- **What it does:** the upper bearing of a walking frame's folding hinge. It also supplies the friction that keeps a folded side from swinging.
- **Datum:** the top face of the steel hinge barrel.
- **Barrel:** 28 mm reamed bore, 30 mm outside, open for 150 mm below the datum.
- **Leg:** anodised aluminium tube, 25.4 mm, turning through about 95° and never to rub on steel.
- **Above:** a collar fixed to the leg has its shoulder 2.0 mm over the datum, inside a 30.8 mm skirt. It needs 0.8 mm of end play.
- **Load:** up to 800 N sideways from the leg when the open frame is pushed.
- **Friction:** well above the 0.2 N·m that a side's weight gives, yet easy to turn by hand.
- **Conditions:** wet rooms, no greasing.
- **Quantity:** 200,000 a year.

Bearing and friction want opposite fits, so I give each its own length of one acetal moulding.

The bearing is an 8 mm seat pressed into the barrel. It is moulded at 28.1 mm, with six crush ribs at 28.25 mm that keep even a small moulding tight. Over 25.4 × 8 mm, 800 N is only 4 MPa. The bore is moulded at 25.7 mm and closes on the leg when the seat is pressed in.

Below the seat the wall thins to a free lip 0.8 mm thick. Its last 3 mm starts at 25.15 mm bore, so the leg stretches it and it drags. I estimate 1.5 N·m new and 0.7 N·m once the plastic has relaxed, to be tested.

A 1.2 mm flange, as wide as the barrel, lies on its top face. The collar above traps it and keeps the 0.8 mm of play.

The model, in OpenSCAD:

```openscad
// Liner.

$fn = 96;

PLAY = 0.3;
TAPER = 0.12;
TUBE_D = 25.4;
SLEEVE_D = 30;
SLEEVE_BORE = 28;
LINER_L = 18;
LINER_SEAT = 8;
LINER_FLANGE = 1.2;
// as moulded; pressed in, its bore closes to 0.1 of play or less
LINER_D = SLEEVE_BORE + 0.1;
LINER_BORE = TUBE_D + PLAY;
// they keep the smallest liner tight too
CRUSH_RIBS = 6;
CRUSH_D = 1.2;
CRUSH_SPAN = SLEEVE_BORE + 0.25;
CRUSH_LEAD = 1.5;
// the leg stretches the liner's lip, which drags with 0.7 to 1.5 Nm
LIP_BORE = TUBE_D - 0.25;
LIP_T = 0.8;
LIP_BAND = 3;

eps = 0.01;

// A round piece from its half section, as [radius, height].
module revolved(profile) {
    rotate_extrude() polygon(profile);
}

bore = LINER_BORE / 2;
seat = LINER_D / 2;
lip = LIP_BORE / 2;
draft = TAPER / 3;

module liner() {
    revolved([
        [lip, -LINER_L],
        [lip + draft, LIP_BAND - LINER_L],
        [bore - draft, -LINER_SEAT],
        [bore + draft, 0],
        [bore + PLAY, LINER_FLANGE],
        [SLEEVE_D / 2, LINER_FLANGE],
        [SLEEVE_D / 2, 0],
        [seat, 0],
        [seat, -LINER_SEAT],
        [bore + LIP_T, -LINER_SEAT - CRUSH_LEAD],
        [lip + LIP_T, -LINER_L]
    ]);
}

// Its top sinks into the flange by eps.
module rib() {
    revolved([
        [0, eps],
        [CRUSH_D / 2, eps],
        [CRUSH_D / 2, CRUSH_LEAD - LINER_SEAT],
        [CRUSH_D / 4, -LINER_SEAT],
        [0, -LINER_SEAT]
    ]);
}

module ribs() {
    for (i = [0 : CRUSH_RIBS - 1])
        rotate([0, 0, i * 360 / CRUSH_RIBS])
            translate([(CRUSH_SPAN - CRUSH_D) / 2, 0, 0])
                rib();
}

union() {
    liner();
    ribs();
}
```
